A cooling coil sits in front of an insulated wall, and its two tube ends have to be led out through that wall. The same piece should serve for both; 400 are needed a year.

Each coil tube ends open, pointing sideways, with a bore of 8.12 mm. From the centre of that end:
- The wall's passage has its axis 30 mm further out and at the same height. It runs straight back, with a bore of 15 mm.
- The wall's front face is 38 mm behind, its rear face 103 mm behind.
- The coil goes in from the front with both pieces already brazed to it, so they must slide through the passages.
- Behind the wall, one end enters a pipe of 8.12 mm bore, the other takes a 6.5 mm plug, each over 8 mm. The pipe begins to bend 93 mm behind the wall.
- Those joints are brazed by torch, and must lie at least 70 mm from the wall to spare its foam.

It carries R134a at up to 12 bar.

Both joints are brazed, so copper tube suits, bent from annealed stock. At 8 mm outside it enters the 8.12 mm bores with 0.06 mm all round, a gap that solder fills by itself. The 0.7 mm wall leaves a bore of 6.6 mm for the 6.5 mm plug. At 12 bar the wall sees 1.2 x 6.6 / (2 x 0.7) = 5.7 MPa, little even for soft copper.

The tube has a single right-angle bend. Everything behind it is straight, so it slides through the passage as the coil is pushed in. The bend's radius is 16 mm, two diameters. That leaves 14 mm of straight tube between the coil's end and the bend, besides the 8 mm that lies inside the coil.

The rear end lies 185 mm behind the coil tube's axis, or 82 mm behind the wall. The 8 mm lap therefore starts at 74 mm, far enough from the foam, and ends before the pipe's bend at 93 mm.

The model, in CadQuery:

```python
"""Coil tail."""

import cadquery as cq

COIL_Y = 712
COIL_END = 175
TAIL_D = 8
TUBE_WALL = 0.7
LAP = 8
LINE_X = 205
TAIL_END = 897
BEND_RADIUS = 16

corner_x = LINE_X - COIL_END

path = (
    cq.Workplane("XY")
    .moveTo(-LAP, 0)
    .lineTo(corner_x - BEND_RADIUS, 0)
    .tangentArcPoint((corner_x, BEND_RADIUS), relative=False)
    .lineTo(corner_x, TAIL_END - COIL_Y)
)

result = (
    cq.Workplane("YZ", origin=(-LAP, 0, 0))
    .circle(TAIL_D / 2)
    .circle(TAIL_D / 2 - TUBE_WALL)
    .sweep(path)
)
```
